Each handle of a rivet tool turns on one pin, which carries the whole reaction of that handle.

Measured from the middle plane of the joint:
1. The handle is a steel tube of 20 mm with 2 mm walls, so it bears on the pin between 8 and 10 mm on each side.
2. The aluminium frame has an ear on each side, from 10.5 to 17 mm.
3. All holes are 7.5 mm and greased.
4. Room outside the ears: 6 mm on each side, 16 mm across.

The load is up to 7.4 kN across the pin while the handle swings through 41°. The pin is fitted from one side, must not work loose, and should come out again for repair. The tool is used outdoors. 40,000 pins a year.

Bending decides this pin. Half the load, 3.7 kN, acts over 4.75 mm, from the middle of the tube's wall to the middle of the ear. On a 7.35 mm pin that is 3,700 × 4.75/39 mm³ = 451 MPa, while double shear is only 87 MPa. Hardened 42CrMo4 carries it with a good margin. The pin is zinc plated against rust, then baked at about 200 °C within four hours, because plating leaves hydrogen in hardened steel that can crack it under load.

The diameter leaves 0.15 mm in the holes for grease and free turning. A 10 mm head, 2.4 mm high, holds one side. On the other, a rolled groove takes a bought DIN 6799 clip of size 6, which a screwdriver removes. Head and clip stand 34.6 mm apart, 0.3 mm clear of each ear, so the joint never binds. The tip is chamfered to find its way through four holes.

At 40,000 a year the head is cold formed from wire, which wastes almost no steel.

The part in CadQuery (millimetres):

```python
"""Pivot pin, upright with its head on top. z = 0 is the underside of the head; the middle plane of the joint is at z = -17.3."""

import cadquery as cq

PIVOT_HOLE, LINK_HOLE, PIN_PLAY = 7.5, 6, 0.15  # pins and holes are greased at assembly
PIN_HEAD_D, PIN_HEAD_H = 10, 2.4
CLIPS = {PIVOT_HOLE: (6, 12), LINK_HOLE: (5, 11)}  # groove and outside of the DIN 6799 E-clips for nominal shafts of 7 to 9 and 6 to 8
CLIP_T, PIN_TIP = 0.7, 2.2
END_PLAY = 0.3  # at each face of a pinned joint
BODY_T = 34
PIVOT_GRIP = BODY_T + 2 * END_PLAY


def turn(profile):
    """Revolves a half section, given as (radius, z), about the z axis."""
    return cq.Workplane("XZ").polyline(profile).close().revolve(360, (0, 0, 0), (0, 1, 0))


def pin_outline(hole, grip):
    r, head, end = (hole - PIN_PLAY) / 2, PIN_HEAD_D / 2, -grip - CLIP_T - PIN_TIP
    return [(0, PIN_HEAD_H), (head - 1.3, PIN_HEAD_H), (head, PIN_HEAD_H - 1.1), (head, 0), (r, 0), (r, end + 0.6), (r - 0.6, end), (0, end)]


hole = PIVOT_HOLE
grip = PIVOT_GRIP

# groove for a DIN 6799 clip
groove = (
    cq.Workplane("XY", origin=(0, 0, -grip))
    .circle(hole / 2)
    .circle(CLIPS[hole][0] / 2)
    .extrude(-CLIP_T - 0.05)
)

pin = turn(pin_outline(hole, grip)).cut(groove)

result = pin
```
